- A plug contact that mates before its shorter neighbours and carries up to 30 A from a circuit board into a sprung socket.
- Datum: x rearward from the back face of the plastic plug housing, z from the board's underside.
- The socket takes a tongue 6 high and 1.5 thick, centred at z 8.6, with its tip at x 14.
- The housing's wall is 3 thick; its slot is 5.94 x 1.44. The blade enters from the board's side.
- The board is 1.6 thick, with a solder slot 7.6 x 2 centred at x −5. Nothing may reach more than 1.5 below it.
- Mating pushes the blade back toward the board with about 35 N; parting pulls as hard the other way.
- Plugged and unplugged live, in dusty indoor air.
- Three per product: 150,000 a year.

The socket has the springs, so the blade can be plain copper, blanked from 1.5 strip and silver plated against rising contact resistance. Its 9 mm² carries 30 A at 3.3 A/mm².

The tongue's tip narrows by 1 on each edge over the last 1.5, and its corners are rounded, so it finds the socket in height. Across its thickness, where the springs grip, a square tip would be 1.5 thick to the end, and could catch on the springs and scrape them. So both flats have a coined bevel, 0.4 deep over the last 1.5, which leaves the tip 0.7 thick. The designer of the shorter blades is asked for the same bevel; without it, this blade's lead over them could shrink from 2 to 0.5.

Behind the housing the blade widens to a block 8 long and 12 high. This stops against the housing's back face and takes the pull when the plug parts. Against the push of mating there are two barbs, 0.15 high, with their steep side toward the board, and the solder tail.

The tail is 6 wide and ends 1.5 below the board. A 2 mm step beside it rests on the board and sets the height. The push acts 7 above the board's top: 35 × 7 × 6 / (1.5 × 6²) = 27 MPa, which soft copper bears.

CAD program (CadQuery, mm):

```python
"""Long blade. The housing's back face is at x = 204; y is the height from the board's underside, z the thickness."""

import cadquery as cq

BOARD_THICK = 1.6
LEAD_END = -1.5  # all leads are trimmed to this
PLUG_X = (204, 219)
PLUG_HIGH = 14
PLUG_BACK = 3
BLADE_THICK = 1.5
BLADE_WIDE = 6
BLADE_X = 199
BLADE_Z = BOARD_THICK + PLUG_HIGH / 2
LONG_TIP_X = 218
BARB = 0.15
BEVEL = (1.5, 0.4)  # long and deep, on both flats of the tip
tip = LONG_TIP_X

half, stop = BLADE_WIDE / 2, PLUG_X[0]
x0, x1, z0, z1 = BLADE_X - half, BLADE_X + half, BLADE_Z - half, BLADE_Z + half
edge = [(stop, z0), (stop + 1.5, z0), (stop + 1.5, z0 - BARB), (stop + 2.7, z0), (tip - 1.5, z0), (tip, z0 + 1)]
outline = [
    (x0, LEAD_END),
    (x1, LEAD_END),
    (x1, BOARD_THICK),
    (stop, BOARD_THICK),
    *edge,
    *[(x, 2 * BLADE_Z - z) for x, z in edge[::-1]],
    (stop, z1 + 2),
    (x0, z1 + 2),
]
contact = (
    cq.Workplane("XY")
    .polyline(outline)
    .close()
    .extrude(BLADE_THICK)
    .edges("|Z")
    .filter(lambda e: e.Center().x > stop + PLUG_BACK or not 0 < e.Center().y < z1 + 1)
    .fillet(BLADE_THICK / 2)
)

# Coined bevels lead the tip in between the socket's springs
long, deep = BEVEL
wedge = [(tip - long, 0), (tip + long, 2 * deep), (tip + long, -deep)]
for section in (wedge, [(x, BLADE_THICK - z) for x, z in wedge]):
    contact = contact.cut(cq.Workplane("XZ").polyline(section).close().extrude(PLUG_HIGH, both=True))

result = contact
```
